All lines of a small robot arm enter through a window in the back of its cast base, 56 mm wide and 100 mm high, with M4 threads round it on a 70 × 116 mm rectangle and a milled seat about 85 mm wide and 135 mm high. The piece that closes it carries an M20 and an M16 socket with nuts 24 and 19 mm across flats, an M8 air fitting, two separate M4 earth terminals, and on its inside a 50 × 40 mm circuit board with holes at 42 × 32 mm. Plugs are pushed in and pulled out by hand, and the panel is taken off for service with everything attached. It works indoors, and the yearly need is 100.

Everything behind the panel has to pass the 56 × 100 mm window, so the layout starts there. The two sockets sit side by side near the top, 14 mm either side of the middle. The larger nut measures 27.7 mm over its corners and so reaches 27.9 mm out if a corner points sideways. The window ends at 28 mm, and the play in the socket's and the screws' holes can shift the nut by 0.45 mm. It must therefore be tightened with a flat toward the window's side, where it reaches 26 mm and leaves 2 mm. The nuts keep about 3 mm between them at any angle.

The board fills the lower part, centred 26 mm below the middle, with 4 mm left under it. Air fitting and earth studs take the strip between.

The panel is flat 1.5 mm stainless, 84 × 132 mm, laser cut and tumbled. Bare steel gives the earth studs good contact and needs no paint masked. Studs and board standoffs press into 4.0 and 4.2 mm holes, so no screw heads show outside except the four at the corners. Both must be of the hardened grade for stainless sheet, as the common ones are too soft to clinch into it.

The model, in FreeCAD:

```python
"""Connector panel."""

import FreeCAD as App
import Part
from FreeCAD import Vector

CLEAR = {3: 3.4, 4: 4.5, 5: 5.5, 6: 6.6, 10: 11}
CLINCH_HOLE = {3: 4.2, 4: 5.4}
STUD = (4, 12)
SHEET = 1.5
MOTOR_SOCKET = (20, 24)
SIGNAL_SOCKET = (16, 19)
PANEL = (84, 132)
PANEL_SCREWS = (70, 116)
PANEL_SOCKETS, PANEL_AIR, PANEL_EARTHS = (((14, 28), MOTOR_SOCKET), ((-14, 28), SIGNAL_SOCKET)), (14, 3), ((-21, 4), (-3, 4))
BATTERY_SCREWS = (42, 32)
BATTERY_Z = -26
FITTING_D = 8


def four(a, b):
    return [Vector(i * a / 2, j * b / 2, 0) for i in (-1, 1) for j in (-1, 1)]


def post(d, z0, z1, points=((0, 0),)):
    return [Part.makeCylinder(d / 2, z1 - z0, Vector(p[0], p[1], z0)) for p in points]


def rounded(size, radius, height):
    box = Part.makeBox(size[0], size[1], height, Vector(-size[0] / 2, -size[1] / 2, 0))
    corners = [e for e in box.Edges if e.BoundBox.ZLength > height / 2]
    return box.makeFillet(radius, corners)


panel = rounded(PANEL, 4, SHEET)
holes = post(CLEAR[4], 0, SHEET, four(*PANEL_SCREWS))
for at, (d, _) in PANEL_SOCKETS:
    holes += post(d + 0.4, 0, SHEET, [at])
holes += post(FITTING_D + 0.4, 0, SHEET, [PANEL_AIR])
holes += post(STUD[0], 0, SHEET, PANEL_EARTHS)
holes += post(CLINCH_HOLE[3], 0, SHEET, [p + Vector(0, BATTERY_Z, 0) for p in four(*BATTERY_SCREWS)])

result = panel.cut(holes)
Part.show(result)
```
